- Links chain, bracket and spreader bar at one end of a hanging pot rack.
- Datum: the bar's axis, horizontal.
- Through it: a wooden bar with a seat 48 mm across and 18.16 long, ending inward at a shoulder on a 52 mm barrel. The handle outside the seat swells to 48.1 and must pass through on assembly.
- Below: two flat steel legs, 18 x 2.5, pointing at the axis 15 degrees either side of the vertical.
- Above: a steel ring of 3.5 mm wire, upright, in line with the bar.
- The ring pulls with 95 N, leaning 16 degrees inward.
- The bar must neither turn nor slide out, and what holds it should not show from the front.
- Damp, greasy air; 6,000 a year.

The handle has to pass, so the bore comes first: 49 mm, which leaves 0.7 over the swelling once two coats of powder have taken 0.16. A closed loop then keeps the vertical load in steel and off the wood.

Mild steel tube of 54 x 2.5 gives that bore as bought. Pulled like a ring, it sees 95 x 25.75 / π / 18.75 = 42 MPa, far below 235. The slice is 18 wide, to match the legs, which are welded on below, and fills the seat once coated.

Sawing leaves sharp edges that would score the handle, so the piece is tumbled. One 4 mm hole in the back, countersunk to 7, takes a 3.5 mm wood screw. It holds the bar against turning and sliding, out of sight.

The part in FreeCAD (millimetres):

```python
"""Collar."""

import FreeCAD as App
import Part
from FreeCAD import Vector

BAR_W = 18
COLLAR_D, COLLAR_BORE = 54, 49  # the bore passes over the handle's bulb
SCREW_HOLE, SCREW_SINK = 4, 7  # for a countersunk wood screw 3.5

start = Vector(-BAR_W / 2, 0, 0)
along = Vector(1, 0, 0)
collar = Part.makeCylinder(COLLAR_D / 2, BAR_W, start, along)
collar = collar.cut(Part.makeCylinder(COLLAR_BORE / 2, BAR_W, start, along))

# pin screw in the back
back = Vector(0, COLLAR_D / 2, 0)
inward = Vector(0, -1, 0)
hole = Part.makeCylinder(SCREW_HOLE / 2, COLLAR_D - COLLAR_BORE, back, inward)
sink = Part.makeCone(SCREW_SINK / 2, 0, SCREW_SINK / 2, back, inward)  # 90 degrees
collar = collar.cut(hole.fuse(sink)).removeSplitter()

result = collar
Part.show(result)
```
